Inside a tap for dilute acid, this part carries the sealing washer and is drawn back by a lever. Distances are from the valve seat, outward.

The chamber is Ø19.6 at −2 mm and widens by 0.0175 mm per mm. Two opposite half-round ribs, Ø3.4, one toward each end of the lever's pin, line its wall up to 19 mm. The washer is 15.5 × 4.5 × 3 mm rubber, pressed 0.4 mm into the seat. A 14 × 3.5 mm O-ring must keep acid from a spring, Ø17 outside and 13.8 inside, that bears on the part at 28 mm. The cap's end wall, with a Ø13.5 hole, lies at 62.5 to 65.5 mm.

The lever turns on a Ø4.5 pin at 72.7 mm. Its cheeks are 13.9 mm apart and its web passes 5.5 mm from the pin's axis. The lever must stay upright.

Travel is 13.5 mm, and the spring's push rises from 36 to 63 N. Make 20,000 a year.

The O-ring must never touch the ribs, which end at 19 mm, so its groove starts at 21.5. The groove is Ø14.2 and 4.5 wide. In the widening chamber the ring is squeezed 16% with the tap shut and 13% with it open, enough at both ends of travel.

The head behind the washer has two notches that run on the ribs. They keep the piston, and with it the lever, from turning. The washer stretches over a Ø6.6 button into a Ø4.5 neck.

The stem is Ø13, flatted to 10.5 mm and rounded about the pin, so the lever's web swings past with about 0.2 mm to spare. A Ø6 core runs down it to avoid a thick section. At the pin hole about 56 mm² is left, so 63 N gives 1.1 MPa.

PP resists dilute acid and moulds well, split along the axis. The parting line crosses the ring groove, so the mould must be lapped there and the groove kept free of flash.

The part in CadQuery (millimetres):

```python
"""Tap piston. z runs outward, and the valve seat is at z = 41."""

import cadquery as cq
from math import radians, tan

WALL, RIB, DRAFT = 3, 2, 0.5
PLAY = 0.5  # running fits, on the diameter
TAP_GROOVE_D = 14.2
TAP_GROOVE_W = 4.5
TAP_LAND_D = 19.8
BARREL_L = 81.5
CHAMBER_D = 19.6
SEAT_Z = 41
KEY_D, KEY_END, ROD_D, ROD_AF, TAP_RING_Z, TAP_SPRING_Z = 3.4, 60, 13, 10.5, 64.8, 69
WASHER_T = 3
WASHER_HOLE = 4.5
WASHER_Z = SEAT_Z - 0.4
TAP_CAP_L = 25
PIN_D = 4.5
LEVER_BACK = 7.2
PIN_HOLE = PIN_D + 0.2
PIN_Z = BARREL_L + TAP_CAP_L + LEVER_BACK


def cross(d, t, start, length):
    """Four ribs within a circle; the pair along y is drafted."""
    reach = d / 2 + 1
    tip = t / 2 - reach * tan(radians(DRAFT))
    level = cq.Workplane("XY", origin=(0, 0, start))
    drafted_pair = level.polyline(
        [(t / 2, 0), (tip, reach), (-tip, reach), (-t / 2, 0), (-tip, -reach), (tip, -reach)]
    ).close().extrude(length)
    return (
        level.rect(d + 1, t).extrude(length)
        .union(drafted_pair)
        .intersect(level.circle(d / 2).extrude(length))
    )


def stem_hollow():
    top = PIN_Z + ROD_AF / 2
    return (
        cq.Workplane("XY", origin=(0, 0, top))
        .workplane(invert=True)
        .circle(6 / 2)
        .extrude(top - KEY_END - WALL, taper=DRAFT)
    )


rim, land, root, flat = CHAMBER_D / 2 - 0.15, TAP_LAND_D / 2, TAP_GROOVE_D / 2, ROD_AF / 2
head, front, back = WASHER_Z + WASHER_T, TAP_RING_Z - TAP_GROOVE_W / 2, TAP_RING_Z + TAP_GROOVE_W / 2

# Stem, flatted and rounded about the pivot to clear the lever's web
radius = flat - 0.1
piston = (
    cq.Workplane("XZ")
    .moveTo(-flat, back)
    .lineTo(flat, back)
    .lineTo(flat, PIN_Z + flat - radius)
    .tangentArcPoint((flat - radius, PIN_Z + flat), relative=False)
    .lineTo(radius - flat, PIN_Z + flat)
    .tangentArcPoint((-flat, PIN_Z + flat - radius), relative=False)
    .close()
    .extrude(ROD_D, taper=1)
    .mirror("XZ", union=True)
)
piston = piston.intersect(
    cq.Workplane("XY", origin=(0, 0, back)).circle(ROD_D / 2).extrude(PIN_Z + ROD_D - back)
)

# Button for the washer, and the head that runs on the keys
button = (
    cq.Workplane("XZ")
    .polyline([
        (0, WASHER_Z - 2.5), (1.5, WASHER_Z - 2.5), (3.3, WASHER_Z - 0.7), (3.3, WASHER_Z), (WASHER_HOLE / 2, WASHER_Z),
        (WASHER_HOLE / 2, head - 0.3), (rim, head + 0.15), (rim, head + 2.4), (0, head + WALL),
    ])
    .close()
    .revolve(360, (0, 0, 0), (0, 1, 0))
)
keyways = (
    cq.Workplane("XY", origin=(0, 0, head - 1))
    .pushPoints([(0, CHAMBER_D / 2), (0, -CHAMBER_D / 2)])
    .circle((KEY_D + PLAY) / 2)
    .extrude(WALL + 1)
)
button = button.cut(keyways).union(cross(ROD_D, 2.5, head + 1, KEY_END - head + 1))

# Ring groove and spring seat
ring = (
    cq.Workplane("XZ")
    .polyline([
        (0, KEY_END), (land, KEY_END + 1), (land, front - 0.15), (root, front), (root, back), (land, back + 0.15),
        (land, TAP_SPRING_Z - 0.1), (0, TAP_SPRING_Z + 0.3),
    ])
    .close()
    .revolve(360, (0, 0, 0), (0, 1, 0))
)
piston = piston.union(ring).union(button).cut(stem_hollow())

for side in ("XZ", "ZX"):
    piston = piston.cut(
        cq.Workplane(side, origin=(0, 0, PIN_Z))
        .workplane(offset=RIB / 2)
        .circle(PIN_HOLE / 2)
        .extrude(ROD_D - RIB / 2, taper=-DRAFT)
    )

result = piston
```
